One end wall of a chain gear case, which also stands the case on the pod's floor. Datum: the layshaft bore's centre, on the case's inner side of the wall; x rearward, z up.

- The output shaft's bore is at (162.8, 1.2).
- Each bore takes a bearing housing with a 72 mm spigot. Its 108 mm flange lies on the outside, held by four M6 screws on a 92 mm circle, at 45 degrees to the axes.
- A sheet drum meets the inner side, with outer radii of 59.5 mm about the layshaft bore and 105.5 mm about the output bore. The joint must be oil-tight.
- The floor is 130.2 mm below. M8 screws come up through it at x -3.9, 99.1 and 202.1, 25 mm inward of the datum side.

The chains load the output bore with up to 2 kN. Number: 150 a year.

Wall and foot can be one folded plate, which saves a joint in the path from bearings to floor. I use 4 mm S235, laser-cut and bent once to an inside radius of 6 mm.

The load is modest: 2 kN on a 72 mm spigot in 4 mm plate presses with 2,000 / (72 x 4) = 7 MPa. The thickness is there for stiffness and for a flat seat under the housings.

Round the drum the outline stands 3 mm proud, which gives the weld a ledge to run on. Below that, a straight panel 240 mm wide goes down to the foot. The foot reaches 39 mm inward, under the drum, so it takes no extra width in the pod.

The bores are 72.2 mm, for an easy fit on the spigots. Eight 8 mm holes and three 10.5 mm holes take weld-nut pilots, so every screw goes in from outside. The eight open into the oil space, and a bare screw does not hold oil: the M6 screws need sealant on the thread and under the head.

The part in CadQuery (millimetres):

```python
"""Gear plate left.

The brief's datum lies at (420.9, -93, 609.2) here; x runs rearward and z up.
The plate is drawn as its other hand and mirrored at the end, so its finished foot points to +y.
"""

import math
import cadquery as cq

NUT_HOLE = {6: 8, 8: 10.5}  # takes a weld nut's pilot
SHEET = 1.5  # the drum's wall
SPROCKET_X, AXLE_Z = 588, 300
CHAINS = {"10B": dict(pitch=15.875, plate=14.7)}  # ISO 606
WHEELS = {"Layshaft pinion": ("second", 14), "Output wheel": ("second", 35)}  # stage, teeth
STAGES = {"final": ("10B", 12, 30, 60), "second": ("10B", 14, 35, 46)}  # chain, teeth, teeth, links
GEAR_V, GEAR_T, GEAR_R, GEAR_X, GEAR_FOOT, GEAR_BOLT_V = 93, 4, 6, (400, 640), 54, 68
GEAR_ROOM = 2
ECCENTRIC = 6
LAY_SETTING = -30
OUTPUT_SETTING = -45
HOUSING_D = 72
HOUSING_PCD = 92
PILOT_PLAY = 0.2
FLOOR_Z = 476.5
FLOOR_T = 2.5
DECK_Z = FLOOR_Z + FLOOR_T


def polar(r, angle, centre=(0, 0)):
    return centre[0] + r * math.cos(math.radians(angle)), centre[1] + r * math.sin(math.radians(angle))


def solve(function, low, high):
    """Where a rising function passes zero."""
    for _ in range(50):
        middle = (low + high) / 2
        low, high = (middle, high) if function(middle) < 0 else (low, middle)
    return low


def wraps(wheels):
    """For wheels (x, z, r) that a band passes clockwise: the angles at which it meets and leaves each."""
    leaves = [math.degrees(math.atan2(b[1] - a[1], b[0] - a[0]) + math.acos((a[2] - b[2]) / math.dist(a[:2], b[:2]))) for a, b in zip(wheels, wheels[1:] + wheels[:1])]
    return [(leave + (leaves[k - 1] - leave) % 360, leave) for k, leave in enumerate(leaves)]


def pitch_radius(chain, teeth):
    return CHAINS[chain]["pitch"] / 2 / math.sin(math.pi / teeth)


def chain_stage(stage, wheel, toward):
    """From the chain wheel's place: the pinion's place."""
    chain, small, large, links = STAGES[stage]
    pitch, r1, r2 = CHAINS[chain]["pitch"], pitch_radius(chain, large), pitch_radius(chain, small)
    lean = lambda c: math.asin((r1 - r2) / c)
    c = solve(lambda c: 2 * c * math.cos(lean(c)) / pitch + large * (0.5 + lean(c) / math.pi) + small * (0.5 - lean(c) / math.pi) - links, r1 + r2, 600)
    return polar(c, toward, wheel)


def chain_room(wheel, centre, spare):
    """The outside of the gear case round a wheel and its chain."""
    stage, teeth = WHEELS[wheel]
    chain = STAGES[stage][0]
    return *centre, math.ceil(pitch_radius(chain, teeth) + CHAINS[chain]["plate"] / 2 + spare + GEAR_ROOM) + SHEET


OUTPUT = chain_stage("final", (SPROCKET_X, AXLE_Z), 90)
LAYSHAFT = chain_stage("second", OUTPUT, 180)
LAY_BORE, OUTPUT_BORE = polar(-ECCENTRIC, LAY_SETTING, LAYSHAFT), polar(-ECCENTRIC, OUTPUT_SETTING, OUTPUT)
DRUM = [chain_room("Layshaft pinion", LAY_BORE, ECCENTRIC + 6), chain_room("Output wheel", OUTPUT_BORE, ECCENTRIC)]  # the deep part of the oil bath, round the second chain
GEAR_BOLT_X = (GEAR_X[0] + 17, sum(GEAR_X) / 2, GEAR_X[1] - 17)
HOUSING_BOLTS = [polar(HOUSING_PCD / 2, 45 + 90 * k, bore) for bore in (LAY_BORE, OUTPUT_BORE) for k in range(4)]


def hull(plane, wheels, grow=0.0):
    """The outline of a band round wheels (x, z, r), grown outward."""
    angles = wraps(wheels)
    outline = plane.moveTo(*polar(wheels[-1][2] + grow, angles[-1][1], wheels[-1]))
    for wheel, (meet, leave) in zip(wheels, angles):
        start, middle, end = (polar(wheel[2] + grow, a, wheel) for a in (meet, (meet + leave) / 2, leave))
        outline = outline.lineTo(*start).threePointArc(middle, end)
    return outline.close()


def gear_side():
    """A side of the gear case, with the bores of both shafts. Its foot points to -y."""
    knee = DECK_Z + GEAR_T + GEAR_R + 2
    outside, bend = GEAR_V + GEAR_T, GEAR_R + GEAR_T
    foot = (
        cq.Workplane("YZ", origin=(GEAR_X[0], 0, 0))
        .moveTo(outside, knee)
        .lineTo(outside, DECK_Z + bend)
        .tangentArcPoint((outside - bend, DECK_Z), relative=False)
        .lineTo(GEAR_FOOT, DECK_Z)
        .lineTo(GEAR_FOOT, DECK_Z + GEAR_T)
        .lineTo(GEAR_V - GEAR_R, DECK_Z + GEAR_T)
        .tangentArcPoint((GEAR_V, DECK_Z + bend), relative=False)
        .lineTo(GEAR_V, knee)
        .close()
        .extrude(GEAR_X[1] - GEAR_X[0])
    )
    bolts = (
        cq.Workplane("XY", origin=(0, 0, DECK_Z))
        .pushPoints([(x, GEAR_BOLT_V) for x in GEAR_BOLT_X])
        .circle(NUT_HOLE[8] / 2)
        .extrude(GEAR_T)
    )
    plate = (
        hull(cq.Workplane("XZ", origin=(0, GEAR_V, 0)), DRUM, 3)
        .extrude(-GEAR_T)
        .moveTo(sum(GEAR_X) / 2, (knee + OUTPUT[1]) / 2)
        .rect(GEAR_X[1] - GEAR_X[0], OUTPUT[1] - knee)
        .extrude(-GEAR_T)
        .pushPoints([LAY_BORE, OUTPUT_BORE])
        .circle((HOUSING_D + PILOT_PLAY) / 2)
        .cutThruAll()
        .pushPoints(HOUSING_BOLTS)
        .circle(NUT_HOLE[6] / 2)
        .cutThruAll()
    )
    return plate.union(foot).cut(bolts)


result = gear_side().mirror("XZ")
```
